- Datum: centre of the rim, x towards the output, z up. The case below measures 20.05 × 8.25 mm here.
- The part closes a micro servo's gear chamber, carries the servo in the aircraft and bears its output shaft.
- Aircraft: 2.0 mm holes at x ±12, seat at z 0.
- Output shaft 3.9 at x 5.6, its 4.5 collar ending at z 7.05; 20 N sideways at stall.
- Gear tips to clear: x 5.6, radius 3.55 to z 6.45; x 1.1, radius 3.31 to z 3.15, then 1.53 to z 6.55; x −2.8, radius 1.0 to z 0.25.
- Pins 0.6 to support: x 1.1, ending z 7.6; x −2.8, ending z 5.1.
- Shaft lug, 28° wide, radius 3.49, z 6.45 to 7.05: stop it 95° either side of +x, at 0.056 N m.
- Pegs 0.9 × 1.2 at (9, −3.05) and (−9, 3.05). Screws 1.0 reach z 2.8 at the opposite corners.
- 200,000 yearly.

Two heights of gear call for two heights of roof: a deck at 4.7 mm and a tower at 7.7 mm over the output and the pinion that drives it. The cover is injection moulded in PA6, which fills the 0.38 mm side wall left beside the 3.55 mm gear.

- The shaft runs in a 3.94 mm bore through the 0.6 mm tower roof. 20 N/(3.9 × 0.6) = 9 MPa, so it needs grease.
- Both pins end close to or above the roof. A 0.5 mm pad and a post cover their sockets.
- One pin socket is round and the other a short slot, so small spacing errors don't jam the cover. The peg sockets follow the same rule.
- The boss over the x −2.8 gear is halved to clear the large wheel beside it.
- Stop blocks begin at ±109°: 95° plus half the lug.
- Ears are 0.8 mm thick, flush with the rim, and blend into the end walls.
- Screw pilots are 0.8 mm, 3.5 mm deep.

The part in CadQuery (millimetres):

```python
"""Top cover. Origin: the middle of its rim."""

from math import atan2, cos, degrees, radians, sin, tan
import cadquery as cq

LENGTH, WIDTH, CORNER_R = 20.2, 8.4, 0.8  # at the lower seam, where the case is widest
MIDDLE_H = 8.4
TOP_H = 4.7
DRAFT = 0.5
EDGE_R = 0.15
BLEND_R = 0.2
WALL, INSIDE_R = 0.9, 0.25
MIDDLE_INSET = MIDDLE_H * tan(radians(DRAFT))
SCREW_X, SCREW_Y = 9.0, 3.05
SCREWS = [(-SCREW_X, -SCREW_Y), (SCREW_X, SCREW_Y)]  # diagonal
PILOT_D = 0.8
PILOT_DEPTH = 3.5
COLUMN_R = 1.15
PEGS = [(x, -y) for x, y in SCREWS]
PEG_D = 0.9
PEG_SLOT = 0.15
TOWER_D, TOWER_H, LOBE_D = 8.6, 3.0, 4.4
PAD_D, NIB_D, NIB_OFFSET, PAD_H = 2.0, 1.2, 1.3, 0.5
POST_D, POST_H, POST_DRAFT = 2.1, 1.15, 4
BEVEL = 1.0
LABEL_X, LABEL_L, LABEL_W, LABEL_DEPTH = -5.75, 5.1, 7.0, 0.3
EAR_T, EAR_SHOULDER, EAR_TIP, EAR_CORNER_R, EAR_HOLE_D, EAR_PITCH = 0.8, 11.8, 13.8, 0.4, 2.0, 24
MESHES = [(0.15, 11, 33, 0.1, 1.05, 0.035), (0.15, 11, 41, 0.1, 1.05, 0.035), (0.25, 9, 27, 0.25, 0.95, 0.035), (0.25, 11, 25, 0.25, 1.0, 0.035), (0.3, 8, 22, 0.15, 0.95, 0.025)]
CENTRES = [module * (pinion + wheel) / 2 for module, pinion, wheel, *_ in MESHES]
OUTPUT_X = 5.6
MAIN_X = OUTPUT_X - CENTRES[4]
SECOND_X = MAIN_X - CENTRES[1]
TOWER_ROOF_T = 0.6
ROOF, TOWER_ROOF = TOP_H - WALL, TOP_H + TOWER_H - TOWER_ROOF_T
END_PLAY = 0.05
TIP_ROOM = 0.2
LEAD_IN = 0.15
WHEEL_FACE = [0.6, 0.7, 0.9, 1.5, 3.0]  # roots at 0.056 N m on the output: acetal 45 MPa, nylon 34; with the centres at their widest, 54 and 40
FIRST_WHEEL_Z, WHEEL_GAP, PINION_OVER = -1.45, 0.3, 0.1
WHEEL_Z = [FIRST_WHEEL_Z + sum(WHEEL_FACE[:stage]) + stage * WHEEL_GAP for stage in range(5)]  # undersides of the four compound gears and the output gear
WHEEL_TOP = [z + face for z, face in zip(WHEEL_Z, WHEEL_FACE)]
GEAR_TOP = [WHEEL_TOP[1] + PINION_OVER, WHEEL_Z[3] - END_PLAY, WHEEL_Z[4] - END_PLAY, WHEEL_TOP[4] + PINION_OVER]  # of the compound gears' pinions
MAIN_PIN_D, MAIN_PIN_L, MAIN_PIN_Z = 0.6, 11, -3.4  # hardened: under 750 MPa of bending at 0.056 N m on the output
SECOND_PIN_D, SECOND_PIN_L, SECOND_PIN_Z = 0.6, 7.5, -2.4
TOP_BOSS_D = 1.5
HALF_BOSS_D = 2.4
SOCKET_PLAY = 0.03
SOCKET_SLOT = 0.1
SOCKET_LEAD_IN = 0.25
SHAFT_D, BORE_PLAY = 3.9, 0.04
COLLAR_D = 4.5
TRAVEL, OVERTRAVEL, LUG_ANGLE, STOP_ANGLE = 90, 5, 28, 25  # travel to each side of neutral


def downward(z):
    """A workplane that faces down, so that its y runs the other way."""
    return cq.Workplane(cq.Plane(origin=(0, 0, z), xDir=(1, 0, 0), normal=(0, 0, -1)))


def polar(radius, angle):
    return radius * cos(radians(angle)), radius * sin(radians(angle))


def lean(height, angle=DRAFT):
    return height * tan(radians(angle))


def case_outline(inset=0.0):
    return (
        cq.Sketch()
        .rect(LENGTH - 2 * inset, WIDTH - 2 * inset)
        .vertices()
        .fillet(max(CORNER_R - inset, INSIDE_R + 0.15))
    )


def sector(workplane, inner, outer, start, end):
    """A ring sector as a closed wire."""
    middle = (start + end) / 2
    return (
        workplane.moveTo(*polar(inner, start))
        .lineTo(*polar(outer, start))
        .threePointArc(polar(outer, middle), polar(outer, end))
        .lineTo(*polar(inner, end))
        .threePointArc(polar(inner, middle), polar(inner, start))
        .close()
    )


def tip_radius(module, teeth, shift, addendum):
    return module * (teeth / 2 + addendum + shift)


def pinion_radius(mesh):
    module, teeth, _, shift, addendum, _ = MESHES[mesh]
    return tip_radius(module, teeth, shift, addendum)


def wheel_radius(mesh):
    module, _, teeth, shift, addendum, _ = MESHES[mesh]
    return tip_radius(module, teeth, -shift, addendum)


tower_top = TOP_H + TOWER_H
end, half_width = MIDDLE_INSET - LENGTH / 2, WIDTH / 2 - MIDDLE_INSET
first_top, fourth_top = (GEAR_TOP[stage] + END_PLAY for stage in (0, 3))

# Deck with the bevel at the motor end
cover = cq.Workplane().placeSketch(case_outline(MIDDLE_INSET)).extrude(TOP_H, taper=DRAFT)
bevel = (
    cq.Workplane("XZ")
    .polyline([(end - BEVEL, TOP_H - 2 * BEVEL), (end + 2 * BEVEL, TOP_H + BEVEL), (end - BEVEL, TOP_H + BEVEL)])
    .close()
    .extrude(WIDTH, both=True)
)
cover = cover.cut(bevel)
cover = cover.edges().filter(lambda edge: edge.BoundingBox().zmin > TOP_H / 2).fillet(EDGE_R)

# Tower and lobe, blended into the deck; the side faces run on up the tower as flats
tower = cq.Workplane()
for x, radius in ((OUTPUT_X, TOWER_D / 2), (MAIN_X, LOBE_D / 2)):
    skirt = radius + BLEND_R + 0.01
    profile = (
        cq.Sketch()
        .polygon([(0, ROOF), (skirt, ROOF), (skirt, TOP_H), (radius, TOP_H), (radius - lean(TOWER_H), tower_top), (0, tower_top), (0, ROOF)])
        .vertices(cq.selectors.BoxSelector((radius - lean(2 * TOWER_H), 0, -1), (radius + lean(TOWER_H) / 4, tower_top + 1, 1)))
        .fillet(BLEND_R)
    )
    turned = cq.Workplane("XZ", origin=(x, 0, 0)).placeSketch(profile).revolve(360, (0, 0), (0, 1))
    tower = tower.union(turned) if tower.vals() else turned
sides = (
    cq.Workplane()
    .rect(2 * LENGTH, 2 * half_width)
    .extrude(tower_top, taper=DRAFT)
    .faces(">Z")
    .edges("|X")
    .fillet(EDGE_R)
)
ends = cq.Workplane().placeSketch(case_outline(MIDDLE_INSET)).extrude(tower_top + PAD_H, taper=DRAFT)
cover = cover.union(tower.intersect(sides).intersect(ends))

# Label recess
label = (
    cq.Workplane(origin=(LABEL_X, 0, TOP_H - LABEL_DEPTH))
    .box(LABEL_L, LABEL_W, LABEL_DEPTH, centered=(True, True, False))
    .edges("|Z")
    .fillet(LABEL_DEPTH)
)
cover = cover.cut(label)

# Post over the second pin
post = (
    cq.Workplane(origin=(SECOND_X, 0, TOP_H - LABEL_DEPTH))
    .circle(POST_D / 2)
    .extrude(POST_H + LABEL_DEPTH, taper=POST_DRAFT)
    .faces(">Z")
    .edges()
    .fillet(2 * EDGE_R)
)
cover = cover.union(post)

# Pad over the main pin, and the nib beside it
pad = cq.Workplane(origin=(MAIN_X, 0, tower_top)).circle(PAD_D / 2).extrude(PAD_H)
nib = cq.Workplane(origin=(MAIN_X - NIB_OFFSET, 0, tower_top)).circle(NIB_D / 2).extrude(PAD_H)
cover = cover.union(pad.union(nib)).faces(">Z").edges().fillet(EDGE_R)

# Mounting ears
plan = (
    cq.Sketch()
    .segment((-EAR_SHOULDER, -half_width), (EAR_SHOULDER, -half_width))
    .arc((EAR_SHOULDER, -half_width), (EAR_TIP, 0.0), (EAR_SHOULDER, half_width))
    .segment((EAR_SHOULDER, half_width), (-EAR_SHOULDER, half_width))
    .arc((-EAR_SHOULDER, half_width), (-EAR_TIP, 0.0), (-EAR_SHOULDER, -half_width))
    .assemble()
    .vertices()
    .fillet(EAR_CORNER_R)
)
ears = (
    cq.Workplane()
    .placeSketch(plan)
    .extrude(EAR_T, taper=DRAFT)
    .faces(">Z")
    .edges()
    .fillet(EDGE_R)
    .faces(">Z")
    .workplane(origin=(0, 0, 0))
    .rarray(EAR_PITCH, 1, 2, 1)
    .hole(EAR_HOLE_D)
)
cover = cover.union(ears)

# Blend from each ear up the end wall
for side in (-1, 1):
    root = side * (-end - lean(EAR_T))
    blend = cq.Workplane(origin=(root, 0, EAR_T)).box(2 * BLEND_R, 2 * (half_width - CORNER_R), 2 * BLEND_R)
    hollow = (
        cq.Workplane("XZ", origin=(root + side * BLEND_R, 0, EAR_T + BLEND_R))
        .circle(BLEND_R)
        .extrude(WIDTH / 2, both=True)
    )
    cover = cover.union(blend.cut(hollow))

# Gear chamber, less a boss in each corner and a thicker roof under the label
room = (
    cq.Workplane()
    .placeSketch(case_outline(MIDDLE_INSET + WALL))
    .extrude(ROOF, taper=DRAFT)
    .faces(">Z")
    .edges()
    .fillet(INSIDE_R)
)
columns = cq.Workplane().pushPoints(SCREWS + PEGS).circle(COLUMN_R - lean(ROOF)).extrude(ROOF, taper=-DRAFT)
thick_roof = (
    cq.Workplane(origin=(SECOND_X - LENGTH, 0, ROOF - LABEL_DEPTH))
    .box(LENGTH, WIDTH, LABEL_DEPTH, centered=(False, True, False))
)
cover = cover.cut(room.cut(columns).cut(thick_roof))

# Pockets round the large wheels and the last pinion
for x, radius, height in ((MAIN_X, wheel_radius(3), ROOF), (OUTPUT_X, wheel_radius(2), TOWER_ROOF), (MAIN_X, pinion_radius(4), TOWER_ROOF)):
    pocket = (
        cq.Workplane(origin=(x, 0, 0))
        .circle(radius + TIP_ROOM)
        .extrude(height, taper=DRAFT)
        .faces(">Z")
        .edges()
        .fillet(BLEND_R)
    )
    cover = cover.cut(pocket)

# Bosses that limit the end float of the first and fourth gears; the first is halved to clear the fourth's wheel
half_boss = (
    cq.Workplane(origin=(SECOND_X, 0, first_top))
    .moveTo(0, HALF_BOSS_D / 2)
    .threePointArc((-HALF_BOSS_D / 2, 0), (0, -HALF_BOSS_D / 2))
    .close()
    .extrude(ROOF - first_top)
)
top_boss = cq.Workplane(origin=(MAIN_X, 0, fourth_top)).circle(TOP_BOSS_D / 2).extrude(TOWER_ROOF - fourth_top)
cover = cover.union(half_boss).union(top_boss)

# Travel stops under the tower's roof
stop = TRAVEL + OVERTRAVEL + LUG_ANGLE / 2
stop_z = WHEEL_TOP[4] + 3 * END_PLAY
for start in (stop, -stop - STOP_ANGLE):
    cover = cover.union(
        sector(
            cq.Workplane(origin=(OUTPUT_X, 0, stop_z)),
            COLLAR_D / 2 + TIP_ROOM,
            wheel_radius(4) + 2 * TIP_ROOM,
            start,
            start + STOP_ANGLE,
        ).extrude(TOWER_ROOF - stop_z)
    )

# Output bore
bore = cq.Workplane(origin=(OUTPUT_X, 0, TOWER_ROOF)).circle((SHAFT_D + BORE_PLAY) / 2).extrude(TOWER_ROOF_T)
cover = cover.cut(bore)

# Round socket for the main pin
cover = (
    cover.copyWorkplane(downward(fourth_top))
    .pushPoints([(MAIN_X, 0)])
    .cskHole(MAIN_PIN_D + SOCKET_PLAY, MAIN_PIN_D + 2 * LEAD_IN, 60, MAIN_PIN_Z + MAIN_PIN_L + END_PLAY - fourth_top)
)

# Short slot for the second pin, with half a funnel at the foot of the half boss and the other half in the roof
pin_slot = (
    cq.Workplane(origin=(SECOND_X, 0, 0))
    .slot2D(SOCKET_SLOT + SECOND_PIN_D + SOCKET_PLAY, SECOND_PIN_D + SOCKET_PLAY)
    .extrude(SECOND_PIN_Z + SECOND_PIN_L + END_PLAY)
)
cover = cover.cut(pin_slot)
for z, side in ((first_top, -1), (ROOF, 1)):
    funnel = cq.Workplane(
        obj=cq.Solid.makeCone(SECOND_PIN_D / 2 + SOCKET_LEAD_IN, SECOND_PIN_D / 2, 2 * SOCKET_LEAD_IN, cq.Vector(SECOND_X, 0, z))
    )
    half = cq.Workplane(origin=(SECOND_X + side * HALF_BOSS_D / 2, 0, z)).box(HALF_BOSS_D, HALF_BOSS_D, HALF_BOSS_D)
    cover = cover.cut(funnel.intersect(half))

# Sockets for the pegs: a round one beside the output, and a slot that points at it; they core the bosses
round_socket = cq.Workplane().pushPoints([PEGS[1]]).circle((PEG_D + SOCKET_PLAY) / 2).extrude(PILOT_DEPTH)
slot_socket = (
    cq.Workplane()
    .pushPoints([PEGS[0]])
    .slot2D(PEG_SLOT + PEG_D + SOCKET_PLAY, PEG_D + SOCKET_PLAY, -degrees(atan2(SCREW_Y, SCREW_X)))
    .extrude(PILOT_DEPTH)
)
cover = cover.cut(round_socket).cut(slot_socket)

# Screw pilots
cover = (
    cover.copyWorkplane(downward(0))
    .pushPoints([(x, -y) for x, y in SCREWS])
    .cskHole(PILOT_D, PILOT_D + 2 * LEAD_IN, 60, PILOT_DEPTH)
)

result = cover
```
